Eight M16 × 60 socket screws, class 8.8, hold a gantry beam to its two brackets, and each needs a spacer under its head. The screw passes through a ground steel plate 15.5 mm thick, with a 17.5 mm hole, into a tapped steel pad 25 mm thick. Its tip must not come out of the pad, and at least 20 mm of thread should engage. The plate alone is a very short clamped length for M16, so the joint would lose tension as the faces settle. Reckon with 80 kN of preload and a 24 mm head. The joint sees shocks when the carriage overruns. Coolant mist reaches it. We use 480 a year.

Clamped length is the point of this part. With a 22 mm sleeve it grows from 15.5 to 37.5 mm, so the screw stretches more and loses less tension for the same settling.

The screw's length bounds the sleeve. At 19.5 mm the tip would be level with the far side of the pad; at 24.5 mm only 20 mm of thread would engage. The 22 mm chosen gives 22.5 mm of engagement.

The bore is 17.5 mm, the same as the plate's hole. An outside diameter of 32 mm leaves an end area of 514 mm² inside the chamfer, so 80 kN presses on the plate with 156 MPa. The 24 mm head presses on the sleeve with about 380 MPa, which is why it is C45 and not mild steel.

It is a plain ring, turned from bar, with 0.5 mm chamfers on the outer edges, and blackened.

The model, in build123d:

```python
"""Bolt sleeve."""

from build123d import *

STANDING = (Align.CENTER, Align.CENTER, Align.MIN)
LEAD_IN = 0.5
CLEAR = {4: 4.5, 5: 5.5, 6: 6.6, 8: 9, 12: 13.5, 16: 17.5}
SLEEVE_D, SLEEVE_L = 32, 22


def rod(d, z0, z1, at=(0, 0), mode=Mode.ADD):
    with Locations((*at, z0)):
        Cylinder(d / 2, z1 - z0, align=STANDING, mode=mode)


def rims(part, d, *heights):
    """The round edges of that diameter at those heights."""
    return [e for e in part.edges().filter_by(GeomType.CIRCLE) if abs(2 * e.radius - d) < 0.001 and any(abs(e.arc_center.Z - z) < 0.001 for z in heights)]


with BuildPart() as part:
    rod(SLEEVE_D, 0, SLEEVE_L)
    chamfer(rims(part, SLEEVE_D, 0, SLEEVE_L), LEAD_IN)
    rod(CLEAR[16], 0, SLEEVE_L, mode=Mode.SUBTRACT)

result = part.part
```
